This post stands at the back of a robotic hand's cage, between base plate and deck, and also carries one side of a circuit board. Heights are from the post's lower end.

- Length between the collars at its ends: 97 mm. The collars are 7 mm in diameter.
- From below comes an M4 screw that reaches 5 mm into the post; from above an M3 screw that reaches 6 mm.
- The board is 1.6 mm thick and lies 3.1 mm behind the post's axis. Its two ears cover heights 3 to 16 mm and 81 to 94 mm, with holes for M2.5 at 12 and 85 mm.
- The ears must lie flat, and the board must come off from behind.
- Loads: 35 N lengthwise, 6 N sideways.
- Needed: 10 a year, for dry indoor use.

The post joins two plates and gives a board two flat seats. I turn it from 7 mm 6061 bar, 97 mm long, with M4 tapped 6.5 mm deep in the foot and M3 tapped 7.5 mm deep in the head, each 1.5 mm deeper than its screw reaches.

A round post would touch the board only along a line. A flat at each end, 3.1 mm from the axis, removes just 0.4 mm and gives a seat 3.2 mm wide. Each flat is 17 mm long, so the 13 mm ear lies on it with room at both ends. The middle stays round.

The M2.5 threads run right through the post at 12 and 85 mm. That gives about 6.6 mm of thread in soft metal and leaves no blind cross hole to clear of chips. The flats and cross threads are milled after turning.

The model, in CadQuery:

```python
"""Rear post."""

import cadquery as cq

BASE_TOP = 8
POST_D = 7
COLLAR_H = 6
POST_TAP, REAR_POST_TAP = 6.5, 7.5
EAR_SCREW, EAR_FLAT, EAR_FLAT_L = 12, 3.1, 17  # seats of the board on the rear posts
DECK_Z = 117
POST_L = DECK_Z - BASE_TOP - 2 * COLLAR_H
COARSE = {1.6: 0.35, 2: 0.4, 2.5: 0.45, 3: 0.5, 4: 0.7, 6: 1}


def tapped(d, depth):
    """A blind tapped hole from the origin up the z axis, with the drill's point."""
    pitch = COARSE[d]
    r = (d - pitch) / 2
    drilled = depth + 2 * pitch
    return (
        cq.Workplane("XZ")
        .polyline([(0, 0), (d / 2, 0), (d / 2, depth), (r, depth), (r, drilled), (0, drilled + 0.6 * r)])
        .close()
        .revolve(360, (0, 0), (0, 1))
    )


post = cq.Workplane("XY").circle(POST_D / 2).extrude(POST_L)
post = post.faces("<Z or >Z").edges().chamfer(0.2)

post = post.cut(tapped(4, POST_TAP))
post = post.cut(tapped(3, REAR_POST_TAP).rotate((0, 0, 0), (1, 0, 0), 180).translate((0, 0, POST_L)))

for z in (0, POST_L - EAR_FLAT_L):
    flat = cq.Workplane("XY", origin=(0, EAR_FLAT, z)).box(
        2 * POST_D, POST_D - EAR_FLAT, EAR_FLAT_L, centered=(True, False, False)
    )
    post = post.cut(flat)

ear_holes = (
    cq.Workplane("XZ")
    .pushPoints([(0, EAR_SCREW), (0, POST_L - EAR_SCREW)])
    .circle(2.5 / 2)
    .extrude(POST_D, both=True)
)
post = post.cut(ear_holes)

result = post
```
